A lifting tool must carry its rated load and maker's data where the user sees them, for the tool's whole life. On this 750 kg hand hoist they go on the painted steel lever, 2 mm thick, next to the direction selector. Measure from the selector's shaft, 7.9 mm thick, along the lever. The lever is about 50 mm wide at 40 mm and 31 mm wide at 64 mm, with edges rounded to 6 mm. The selector sweeps 40 degrees to each side, with its underside 2.5 mm above the lever's face. Behind the face a solid block fills the lever from 13 to 37 mm, up to 19 mm each side of the middle. Expect rain, grease and rubbing gloves. Volume: 20,000 a year.

Glue could let go under grease and gloves, so the plate is riveted. Its outline follows the lever's flat: 39 mm wide for the first 38 mm, then tapering to 20 mm at 64 mm, about where the edge radii begin. That gives the largest area for text. A half-round notch of 6 mm radius clears the selector's shaft, and the corners are rounded to 2 mm so they don't catch gloves.

Four 2.7 mm holes take 2.5 mm rivets. Along the lever, two lie 4.5 mm from the shaft's centre, 15 mm to each side, and two at 59 mm, so all miss the block behind the face. The selector passes over the first pair. With 0.5 mm of plate and 1.5 mm of rivet head they rise 2.0 mm, which leaves 0.5 mm.

The plate is aluminium 5052, which doesn't rust where the paint is scratched. It is blanked with its holes and painted white. A blank plate would carry neither the rated load nor the maker's data, so both have their lines stamped 0.2 mm deep, so that gloves don't rub them off, and filled in black after painting. They lie between 29 and 54 mm from the shaft, as the selector reaches 27 mm and would hide them nearer.

The rated load, 750 kg, stands in figures about 6.5 mm high. Four lines of 2 mm letters follow for the maker's name, address, type and year, and serial number. The last differs on each hoist, so a numbering head strikes it. The brief doesn't give the maker's data, so the program stamps a plain bar, 22 mm long, in place of each line. The lead engineer must supply the true words before the stamps are cut; until then the plate meets the need for the rated load only.

CAD program (FreeCAD, mm):

```python
"""Rating plate. x runs along the lever, with the selector's shaft at x = PIVOT_AT; z = 0 is the lever's face."""

import FreeCAD as App
import Part
from FreeCAD import Vector

PIVOT_AT = 42
LABEL, LABEL_T, LABEL_HOLE = [(42, 19.5), (80, 19.5), (106, 10)], 0.5, 2.7
LABEL_RIVETS = [(46.5, 15), (46.5, -15), (101, 6.5), (101, -6.5)]
TEXT_DEPTH = 0.2
# "750 kg": the left edge of each sign and its outline above the line's foot; 0 and g take two outlines each
LOAD_FOOT = 78
LOAD = [
    (-13, [(0, 6.5), (4, 6.5), (4, 5.5), (2, 0), (0.9, 0), (2.9, 5.5), (0, 5.5)]),
    (-8, [(0, 6.5), (4, 6.5), (4, 5.5), (1, 5.5), (1, 4), (4, 4), (4, 0), (0, 0), (0, 1), (3, 1), (3, 3), (0, 3)]),
    (-3, [(0, 6.5), (4, 6.5), (4, 0), (0, 0), (0, 1), (3, 1), (3, 5.5), (0, 5.5)]),
    (-3, [(0, 0.5), (1, 0.5), (1, 6), (0, 6)]),
    (4, [(0, 0), (0, 6.5), (1, 6.5), (1, 2.8), (2.7, 4.5), (4, 4.5), (2.1, 2.6), (4, 0), (2.8, 0), (1.4, 1.9), (1, 1.5), (1, 0)]),
    (9, [(0, 4.5), (4, 4.5), (4, -2), (0, -2), (0, -1), (3, -1), (3, 3.5), (0, 3.5)]),
    (9, [(0, 0), (3.5, 0), (3.5, 1), (1, 1), (1, 4), (0, 4)]),
]
# Bars that stand in for the maker's name, address, type and year, and serial number
MAKER_FEET, MAKER_BAR = [83.5, 87.5, 91.5, 95.5], [(0, 0), (22, 0), (22, 2), (0, 2)]


def mirrored(half):
    """An outline that is symmetric about x, from its upper half."""
    return [(x, -y) for x, y in half] + half[::-1]


outline = [(PIVOT_AT, -6)] + mirrored(LABEL) + [(PIVOT_AT, 6)]
sides = Part.makePolygon([Vector(x, y, 0) for x, y in outline])
recess = Part.Arc(Vector(PIVOT_AT, 6, 0), Vector(PIVOT_AT + 6, 0, 0), Vector(PIVOT_AT, -6, 0)).toShape()
plate = Part.Face(Part.Wire(sides.Edges + [recess])).extrude(Vector(0, 0, LABEL_T))
plate = plate.makeFillet(2, [e for e in plate.Edges if e.BoundBox.ZLength > LABEL_T / 2])

result = plate
for x, y in LABEL_RIVETS:
    result = result.cut(Part.makeCylinder(LABEL_HOLE / 2, LABEL_T, Vector(x, y, 0)))

stamps = [(LOAD_FOOT, left, outline) for left, outline in LOAD] + [(foot, -11, MAKER_BAR) for foot in MAKER_FEET]
for foot, left, outline in stamps:  # upright when the grip hangs down
    points = [Vector(foot - v, left + u, LABEL_T - TEXT_DEPTH) for u, v in outline]
    stamp = Part.Face(Part.makePolygon(points + points[:1])).extrude(Vector(0, 0, LABEL_T))
    result = result.cut(stamp)

result = result.removeSplitter()
Part.show(result)
```
